We need a hoist point for a 21 kg motor. It goes on the side of the housing, because a terminal box takes up the top.

Take the centre of its M6 thread as datum. The thread is 15 deep and enters a flat, upright seat 16 wide, which reaches 18 below the datum and 8 above it. The bolt has a washer 12 in diameter.

The hoist must be able to hook in from above and outside. Hung from one side, the motor tilts, so the pull comes at about 45°, upward and away from the housing. Design for 400 N in that direction; 1.5 times the motor's weight is 310 N. The motor works in chemical plants and paint shops, often in damp air. Quantity: 3,000 a year.

A 45° pull tries to bend the lug off its seat, so I lean the eye out by 30°, closer to the line of the pull. With the hook on the outer rim of the eye, the force then passes only 7.1 from the washer's edge: 400 × 7.1 × 6/(16 × 2.5²) = 170 MPa. That is about half the yield strength of S355.

The lug is a strip 16 wide, like the seat, and 2.5 thick. It is laser cut and bent once, which needs no tool of its own, then tumbled and zinc plated against damp.

The bolt hole is 6.6. Below its centre the strip runs on for 12, so its end bears on the seat when the hook pulls outward. The bend starts 9 above the bolt, 3 clear of the washer, and has an inside radius of 4. The eye has an 8 mm hole with 4 of steel round it; the hole's edge is 6 from the bend, so bending doesn't distort it.

The model, in OpenSCAD:

```openscad
// Lifting lug. Lies on z = 0 with its bolt hole at the origin; the eye is bent up.

$fn = 96;

CLEAR_M6 = 6.6;
LUG_W = 16;
LUG_T = 2.5;
LUG_TAIL = 12;
LUG_BEND_AT = 9;
LUG_BEND = 30;
LUG_BEND_R = 4;
LUG_ARM = 10;
LUG_EYE_D = 8;

eps = 0.01;
END_STOCK = 1;     // extra strip length, trimmed off by the round end of the eye
BEND_STEPS = 16;

hinge = [LUG_BEND_AT, LUG_T + LUG_BEND_R];    // y, z

// Point of the strip at radius r from the hinge, bent by angle a, then d straight on
function bent(r, a, d = 0) =
    hinge + r * [sin(a), -cos(a)] + d * [cos(a), sin(a)];

// Side view of the bent strip, in y and z
module side() {
    r_out = LUG_BEND_R + LUG_T;
    arm = LUG_ARM + LUG_W / 2 + END_STOCK;
    polygon(concat(
        [[-LUG_TAIL, 0]],
        [for (i = [0:BEND_STEPS]) bent(r_out, LUG_BEND * i / BEND_STEPS)],
        [bent(r_out, LUG_BEND, arm), bent(LUG_BEND_R, LUG_BEND, arm)],
        [for (i = [BEND_STEPS:-1:0]) bent(LUG_BEND_R, LUG_BEND * i / BEND_STEPS)],
        [[-LUG_TAIL, LUG_T]]
    ));
}

// Cuts a plan outline through the thickness of the strip
module through() {
    translate([0, 0, -eps])
        linear_extrude(LUG_T + 2 * eps)
            children();
}

module tail_cuts() {
    circle(d = CLEAR_M6);
    // rounded corners
    for (m = [0, 1])
        mirror([m, 0, 0])
            translate([LUG_W / 2 - LUG_T, LUG_T - LUG_TAIL])
                difference() {
                    translate([0, -LUG_T - eps])
                        square(LUG_T + eps);
                    circle(LUG_T);
                }
}

module eye_cuts() {
    circle(d = LUG_EYE_D);
    // round end
    difference() {
        translate([-LUG_W / 2 - 1, 0])
            square([LUG_W + 2, LUG_W / 2 + END_STOCK + 1]);
        circle(d = LUG_W);
    }
}

difference() {
    rotate([90, 0, 90])
        linear_extrude(LUG_W, center = true)
            side();

    through() tail_cuts();

    translate([0, hinge[0], hinge[1]])
        rotate([LUG_BEND, 0, 0])
            translate([0, LUG_ARM, -hinge[1]])
                through() eye_cuts();
}
```
